The lift motor stands upside down beside its ball screw and drives it by a belt. Design what it stands on; we build 200 a year. Positions are x, y in mm from the robot's axis, heights from the base's floor.

- Motor at (72, 4.5): 60 mm square, 50 mm pilot 3 mm high, four screws on a 70 mm circle, shaft 30 mm long.
- Its pulley is 34 mm over the flanges, fitted beforehand, and runs 1 to 14 mm above the floor.
- Ball screw at (0, −72). The belt pulls up to 170 N: 1400 N × 10 mm / (2π × 0.85) / 15.3 mm.
- The floor has M5 threads at (84, −33) and (67, 42).

The belt must be tensioned, and changed with the robot bolted down. Stay inside a radius of 109 mm. The lift's carriage comes down to y = −30 for x below 65, its mast fills x below 40, and the spine fills x below 74.5 where y is below −37. The space is dry.

The stand must carry the motor over its own pulley and let the belt out sideways. I mill it from 6061-T6: a 60 mm square block, 31 mm high, so that the 30 mm shaft ends 1 mm above the floor.

The top has a 50 mm recess, 4 mm deep, for the motor's pilot. A 40 mm bore lets the block pass over the 34 mm pulley. From there a tunnel 40 mm wide and 17 mm high leads out toward the ball screw. The motor's M5 threads run in the 14 mm of metal above the tunnel's height.

Two ears, 6.5 mm thick, reach the floor's threads. They lie outside the motor's square, so a key comes straight down on their screws. Their slots let the stand slide 4 mm along y, which changes the 105 mm belt centres by 4 × 76.5 / 105 = 2.9 mm. At the slack end the block still clears the carriage by 2.5 mm.

The model, in CadQuery:

```python
"""Motor stand. The origin is on the base's floor, on the motor's axis: the brief's (72, 4.5). Z points up."""

import math
import cadquery as cq

PITCH = {2: 0.4, 2.5: 0.45, 3: 0.5, 4: 0.7, 5: 0.8, 6: 1, 10: 1}
CLEARANCE = {2: 2.4, 2.5: 2.9, 3: 3.4, 4: 4.5, 5: 5.5, 6: 6.6}
LEAD_IN = 0.5
MOTOR_SQUARE = 60
MOTOR_PILOT = 50
MOTOR_SEAT = 4
MOTOR_PCD = 70
FLOOR_Z = 10  # the base's floor; this and LIFT_MOTOR_Z count from the base's underside
LIFT_MOTOR_Z = 41
BELT_WAY_W = 40
BELT_WAY_H = 17
STAND_EARS = ((12, -37.5), (-5, 37.5))
STAND_EAR = (14, 17)
STAND_EAR_T = 6.5
STAND_TRAVEL = 4


def polar(radius, angle, centre=(0, 0)):
    return centre[0] + radius * math.cos(math.radians(angle)), centre[1] + radius * math.sin(math.radians(angle))


def bolt_circle(pcd, count, start=0, centre=(0, 0)):
    return [polar(pcd / 2, start + k * 360 / count, centre) for k in range(count)]


MOTOR_HOLES = bolt_circle(MOTOR_PCD, 4, 45)


def motor_stand_foot():
    return (
        cq.Workplane("XY")
        .rect(MOTOR_SQUARE, MOTOR_SQUARE)
        .extrude(STAND_EAR_T)
        .pushPoints(STAND_EARS)
        .rect(*STAND_EAR)
        .extrude(STAND_EAR_T)
        .edges("|Z")
        .fillet(5)
    )


height = LIFT_MOTOR_Z - FLOOR_Z
column = cq.Workplane("XY").rect(MOTOR_SQUARE, MOTOR_SQUARE).extrude(height).edges("|Z").fillet(5)

stand = (
    motor_stand_foot()
    .union(column)
    .pushPoints(STAND_EARS)
    .slot2D(CLEARANCE[5] + STAND_TRAVEL, CLEARANCE[5], 90)
    .cutBlind(STAND_EAR_T)
    .pushPoints([polar(MOTOR_SQUARE / 2, 225)])
    .slot2D(MOTOR_SQUARE + BELT_WAY_W, BELT_WAY_W, 45)
    .cutBlind(BELT_WAY_H)
)
stand = (
    stand.faces(">Z")
    .workplane(origin=(0, 0, height))
    .cboreHole(BELT_WAY_W, MOTOR_PILOT, MOTOR_SEAT)
    .faces(">Z")
    .edges(cq.selectors.RadiusNthSelector(-1))
    .chamfer(LEAD_IN)
)
stand = (
    stand.faces(">Z")
    .workplane(origin=(0, 0, height))
    .pushPoints(MOTOR_HOLES)
    .cboreHole(5 - PITCH[5], 5, height - BELT_WAY_H)
)

result = stand
```
